Where the lead leaves a steering servo's metal case, it needs a seal that also spares the wires from sharp bends and tugs. The lead is flat, with three cores of 1.3 mm side by side. Measured from its axis, the notch in the end wall is 5.8 mm wide and runs from 2.45 mm below to 1.75 mm above; the wall is 1.15 mm thick. The notch is open at the bottom until a flat cover closes it. Inside the wall there is room 8.8 mm wide, up to 2.85 mm above the axis, and 1.2 mm deep before the circuit board. Expect dust, splashes, grease and a lead that gets pulled; 1,500 a year.

Rubber can seal notch and wires at once if it is a little too big for one and too small for the other. I use NBR, which stands grease, and compression-mould it with a slide for the wire ways.

The neck is as long as the wall is thick, and 0.25 mm oversize on each side of the notch. The bottom cover squeezes it shut. A flange 0.8 mm thick on either side overlaps the wall by 0.7 mm, so a tug on the lead pulls the inner flange against metal. That flange leaves 0.4 mm to the board.

Each core has its own 1.1 mm hole, 0.2 mm under its size, and a 0.4 mm slit joins the three for the web of the flat lead. Outside, a nose reaching 5.5 mm from the wall tapers from 6.6 x 3.8 to 6 x 3 mm, so that the bend is spread instead of falling at the wall.

The model, in FreeCAD:

```python
"""Grommet. Its origin is on the lead's axis, at the outside of the end wall."""

import math

import FreeCAD as App
import Part
from FreeCAD import Vector

BODY_L = 40
BOTTOM_H = 1.8
JOINT_GAP = 0.4
CASE_Z0 = BOTTOM_H + JOINT_GAP
BAY_X1 = 18.85
BOARD_Z = 3
BOARD_T = 1
LEDGE_Z = BOARD_Z + BOARD_T
LEAD_D = 1.3
LEAD_Z = LEDGE_Z + LEAD_D / 2
NOTCH_W = 5.8
NOTCH_Z = 6.4
FLANGE_T = 0.8
FLANGE_RIM = 0.7
NOSE_L, NOSE_ROOT, NOSE_TIP, NOSE_R = 5.5, (6.6, 3.8), (6, 3), 0.8
GROMMET_HOLE, GROMMET_SLIT, GROMMET_SQUEEZE = 1.1, 0.4, 0.25  # it grips the lead, and is squeezed all round in its notch


def wire_ways_outline(x):
    r, h = GROMMET_HOLE / 2, GROMMET_SLIT / 2
    d = math.sqrt(r**2 - h**2)
    arc = lambda *points: Part.Arc(*[Vector(x, y, z) for y, z in points]).toShape()
    line = lambda y1, y2, z: Part.makeLine(Vector(x, y1, z), Vector(x, y2, z))
    return Part.Wire([
        arc((d - LEAD_D, h), (-LEAD_D - r, 0), (d - LEAD_D, -h)),
        line(d - LEAD_D, -d, -h),
        arc((-d, -h), (0, -r), (d, -h)),
        line(d, LEAD_D - d, -h),
        arc((LEAD_D - d, -h), (LEAD_D + r, 0), (LEAD_D - d, h)),
        line(LEAD_D - d, d, h),
        arc((d, h), (0, r), (-d, h)),
        line(-d, d - LEAD_D, h),
    ])


def rounded_rectangle(x, width, height, radius):
    y, z = width / 2 - radius, height / 2 - radius
    corners = []
    for cy, cz, start in ((y, z, 0), (-y, z, 90), (-y, -z, 180), (y, -z, 270)):
        angles = [math.radians(start + a) for a in (0, 45, 90)]
        corners.append([Vector(x, cy + radius * math.cos(a), cz + radius * math.sin(a)) for a in angles])
    edges = []
    for i, corner in enumerate(corners):
        edges.append(Part.Arc(*corner).toShape())
        edges.append(Part.makeLine(corner[2], corners[(i + 1) % 4][0]))
    return Part.Wire(edges)


wall, foot = BODY_L / 2 - BAY_X1, CASE_Z0 - GROMMET_SQUEEZE - LEAD_Z

nose = Part.makeLoft(
    [rounded_rectangle(x, *size, NOSE_R) for x, size in ((FLANGE_T, NOSE_ROOT), (NOSE_L, NOSE_TIP))], True
)

# the neck is squeezed into the notch, and a flange stands on each side of the wall
neck_w = NOTCH_W + 2 * GROMMET_SQUEEZE
neck = Part.makeBox(wall, neck_w, NOTCH_Z - CASE_Z0 + 2 * GROMMET_SQUEEZE, Vector(-wall, -neck_w / 2, foot))

flange_w = NOTCH_W + 2 * FLANGE_RIM
flange_h = NOTCH_Z + FLANGE_RIM - CASE_Z0 + GROMMET_SQUEEZE
flanges = []
for x in (-wall - FLANGE_T, 0):
    flange = Part.makeBox(FLANGE_T, flange_w, flange_h, Vector(x, -flange_w / 2, foot))
    top_corners = [
        e for e in flange.Edges
        if abs(e.CenterOfMass.z - foot - flange_h) < 1e-4 and abs(e.Length - FLANGE_T) < 1e-4
    ]
    flanges.append(flange.makeFillet(NOSE_R, top_corners))

grommet = neck.multiFuse(flanges + [nose]).removeSplitter()
wire_ways = Part.Face(wire_ways_outline(-NOSE_L)).extrude(Vector(2 * NOSE_L, 0, 0))
grommet = grommet.cut(wire_ways)

result = grommet
Part.show(result)
```
